- Carries the spring balancer of a robot's shoulder on two pivots and passes its pull into the turning frame.
- Datum: centre of the frame's machined pad, which is 156 mm along x and 292 mm across, with rounded ends; x points to the shoulder, z up.
- Pivot line: x = −124, z = 258 mm. A 40 mm pin enters from each side, with a head 48 mm across and 6 mm high.
- The balancer is a cylinder of 175 mm radius. Its pivot bosses end 193 mm either side of the middle, and it swings from 10° nose down to 27° nose up.
- Worst pull at the pivots: 30 kN in all, forward and 26° upward.
- A hose bracket needs a flat, 238 mm out on the right, round four M8 holes: at x = −145 and −95 with z = 173, and at x = −125 and −75 with z = 123. The bracket also covers the right pin's head.
- The balancer goes in from behind, the pins last.
- Ten a year.

A 30 kN pull, 258 mm above the pad, wants to tear the rear edge up. About the front edge of the feet it makes 27 × 0.258 + 13 × 0.204 = 9.6 kNm. Four M16 screws hold it, and the rear pair sees about 33 kN each. Two 16 mm dowels take the 27 kN of forward push, in holes reamed through the cradle where it stands.

The shape is a fork in ductile iron. Two cheeks rise from a 26 mm plate and lean outward round the cylinder, with 21 mm of air beside it at pivot height. They end in round lugs whose inner faces lie at 196 mm, 3 mm clear of the balancer's bosses. The 40 mm pin bores are reamed in line, so that the balancer can't bind.

Leaning cheeks would be wasteful to mill from solid. As a sand casting, only the feet and the pin heads' seats need facing.

The model, in CadQuery:

```python
"""Cradle. It is drawn where it stands on the turning frame: the brief's datum, the centre of the pad, lies at (-225, -194, 422)."""

import math
import cadquery as cq

LEAD = 1  # lead-in chamfer

FRAME_DECK = 420
CRADLE_Z = FRAME_DECK + 2
PIVOT = (-349, 680)
BALANCER_Y = -194
CRADLE_ROWS = ((CRADLE_Z + 12, -322, -125, 70, 146), (480, -362, -190, 120, 205), (530, -395, -240, 168, 234), (600, -405, -275, 192, 236), (PIVOT[1], -404, -294, 197, 236))  # z, x from, x to, from the middle in, out
LUG_IN, LUG_OUT, LUG_R = 196, 238, 58
TRUNNION_SEAT = LUG_OUT - 7
CRADLE_SCREWS = [(x, y) for x in (-270, -195) for y in (BALANCER_Y - 52, BALANCER_Y + 52)]
CRADLE_DOWELS = [(-232, BALANCER_Y - 52), (-232, BALANCER_Y + 52)]  # they take the balancer's pull, in holes reamed through the cradle where it stands
PIN_D = 40
DRESS_SCREWS = [(-370, 595), (-320, 595), (-350, 545), (-300, 545)]
CRADLE_CLAMPING = [(x, BALANCER_Y) for x in (-305, -225, -145)]
CHEEK_CLAMPING = [(-345, 600), (-325, 568)]  # hold it on its side for machining
CRADLE_FEET = [(-225, BALANCER_Y - 55), (-225, BALANCER_Y + 55)]


def oblong(z, x0, x1, y0, y1, r):
    """The wire of a rectangle with round corners, at a height z."""
    m = r * (1 - math.sqrt(0.5))
    return (
        cq.Workplane("XY", origin=(0, 0, z))
        .moveTo(x0, y0 + r)
        .threePointArc((x0 + m, y0 + m), (x0 + r, y0))
        .lineTo(x1 - r, y0)
        .threePointArc((x1 - m, y0 + m), (x1, y0 + r))
        .lineTo(x1, y1 - r)
        .threePointArc((x1 - m, y1 - m), (x1 - r, y1))
        .lineTo(x0 + r, y1)
        .threePointArc((x0 + m, y1 - m), (x0, y1 - r))
        .close()
        .val()
    )


# Base plate and its feet
cradle = (
    cq.Workplane("XY", origin=(-223, BALANCER_Y, CRADLE_Z + 4))
    .box(202, 280, 26, centered=(True, True, False))
    .edges("|Z")
    .fillet(20)
)
feet = cq.Workplane("XY", origin=(0, 0, CRADLE_Z)).pushPoints(CRADLE_FEET).slot2D(160, 60).extrude(4)
cradle = cradle.union(feet)

# Cheeks and trunnion lugs
for side in (-1, 1):
    sections = [
        oblong(z, x0, x1, *sorted((BALANCER_Y + side * near, BALANCER_Y + side * far)), 14)
        for z, x0, x1, near, far in CRADLE_ROWS
    ]
    cheek = cq.Workplane(obj=cq.Solid.makeLoft(sections))
    lug = (
        cq.Workplane("XZ", origin=(PIVOT[0], BALANCER_Y + side * LUG_IN, PIVOT[1]))
        .circle(LUG_R)
        .extrude(-side * (LUG_OUT - LUG_IN))
    )
    cradle = cradle.union(cheek).union(lug)

# Boss for the dress screws
dress_face = cq.Workplane("XZ", origin=(0, BALANCER_Y - LUG_OUT, 0))
boss = (
    dress_face
    .polyline([DRESS_SCREWS[k] for k in (0, 2, 3, 1)])
    .close()
    .offset2D(16)
    .extrude(-(LUG_OUT - 215))
)
cradle = cradle.union(boss)

# Holes in the base: clamping, M16 screws with sunk heads, dowels
clamping = cq.Workplane("XY", origin=(0, 0, CRADLE_Z + 34)).pushPoints(CRADLE_CLAMPING).circle(11 / 2).extrude(-40)
dowels = cq.Workplane("XY", origin=(0, 0, CRADLE_Z)).pushPoints(CRADLE_DOWELS).circle(16 / 2).extrude(40)
cradle = (
    cradle.cut(clamping)
    .cut(dowels)
    .copyWorkplane(cq.Workplane("XY", origin=(0, 0, CRADLE_Z + 38)))
    .pushPoints(CRADLE_SCREWS)
    .cboreHole(17.5, 26, 20, depth=42)
)

# M8 dress screws: 15 of thread in a core hole 19 deep
cradle = (
    cradle.copyWorkplane(cq.Workplane("XZ", origin=(0, BALANCER_Y - LUG_OUT, 0)))
    .pushPoints(DRESS_SCREWS)
    .cboreHole(8 - 1.25, 8, 15, depth=19)
)

# Clamping holes, trunnion seats and pin bores in the cheeks
seat_depth = LUG_OUT - TRUNNION_SEAT
bore = [
    (0, -48),
    (PIN_D / 2, -48),
    (PIN_D / 2, -seat_depth),
    (27, -seat_depth),
    (27, -LEAD),
    (27 + LEAD + 0.2, 0.2),
    (0, 0.2),
]
for side in (-1, 1):
    clamping = (
        cq.Workplane("XZ", origin=(0, BALANCER_Y + side * (LUG_OUT + 4), 0))
        .pushPoints(CHEEK_CLAMPING)
        .circle(9 / 2)
        .extrude(side * 75)
    )
    trunnion = (
        cq.Workplane("XY", origin=(PIVOT[0], BALANCER_Y + side * LUG_OUT, PIVOT[1]))
        .polyline([(r, side * level) for r, level in bore])
        .close()
        .revolve(360, (0, 0), (0, 1))
    )
    cradle = cradle.cut(clamping).cut(trunnion)

result = cradle
```
